Two heavy locker banks are lowered onto a robot's deck, and each must find its place before its four M10 bolts go in. Two of these parts guide each bank.

- Below: a 2 mm deck sheet with a 15 mm hole, and in it an M6 nut fixed in the frame, its head 0.5 mm below the sheet's surface. The deck has no other screws here, so the part also holds it down.
- Above: the bank's floor, 2 mm thick, with a 22.6 mm hole.
- The bolts have 0.5 mm of play around them in the floor, so the bank must come to rest closer than that. The two parts stand 230 mm apart on the bank's middle line, and the bolts 478.5 mm to either side of it.
- A fitter can aim the bank to about 4 mm.
- Need: 80 a year.

I turn a small cone from 6061 aluminium bar, drilled, countersunk and parted off in one chucking. It only guides, and the bolts carry the load afterwards, so aluminium is hard enough.

The base is 22 mm across. In the floor's 22.6 mm hole that leaves 0.3 mm all round. But only its own screw centres the cone: the usual 6.6 mm bore would let it sit another 0.3 mm off, so the bank could rest 0.6 mm out, and the bolts allow only 0.5 mm. So the bore is drilled 6.2 mm; 0.1 mm at the screw and 0.3 mm in the floor make 0.4 mm at each cone. This cylindrical land is 4 mm high, twice the floor's thickness, so the floor rests fully on it and not on the taper. Above it the part narrows to 13 mm at a height of 14 mm. The hole then catches the tip when the bank is up to 4.8 mm off.

That places the bank's middle, but not its ends. With 0.4 mm one way at one cone and the other way at the other, the bank turns by 0.8 mm in 230 mm, and rests 1.7 mm out at the bolts. This misses their 0.5 mm, and no bore cures it. So the fitter must also turn the bank by its ends until the floor's holes lie over their nuts, and start all four bolts before he tightens any. The cones let him: each is at most 0.1 mm off, and the floor has 0.3 mm of play round it.

The bore takes an M6 button screw, whose 10.5 mm head fits on the tip. The rounding under that head is up to 6.8 mm across and would ride on the edge of so close a bore, so the edge is countersunk to 7 mm. The base covers the deck's 15 mm hole by 3.5 mm all round, and so clamps the sheet.

CAD program (OpenSCAD, mm):

```openscad
// Centring cone. Finds a bank as it is lowered, and holds the deck down

$fn = 96;

cone_d = 22;
cone_tip = 13;
cone_h = 14;
cone_land = 4;
// close on the M6 screw, which centres the cone; the countersink clears the rounding under its head
cone_bore = 6.2;
cone_sink = 0.4;

// corners (radius, z), turned about z
rotate_extrude()
    polygon([
        [cone_bore / 2, 0],
        [cone_d / 2, 0],
        [cone_d / 2, cone_land],
        [cone_tip / 2, cone_h],
        [cone_bore / 2 + cone_sink, cone_h],
        [cone_bore / 2, cone_h - cone_sink]
    ]);
```
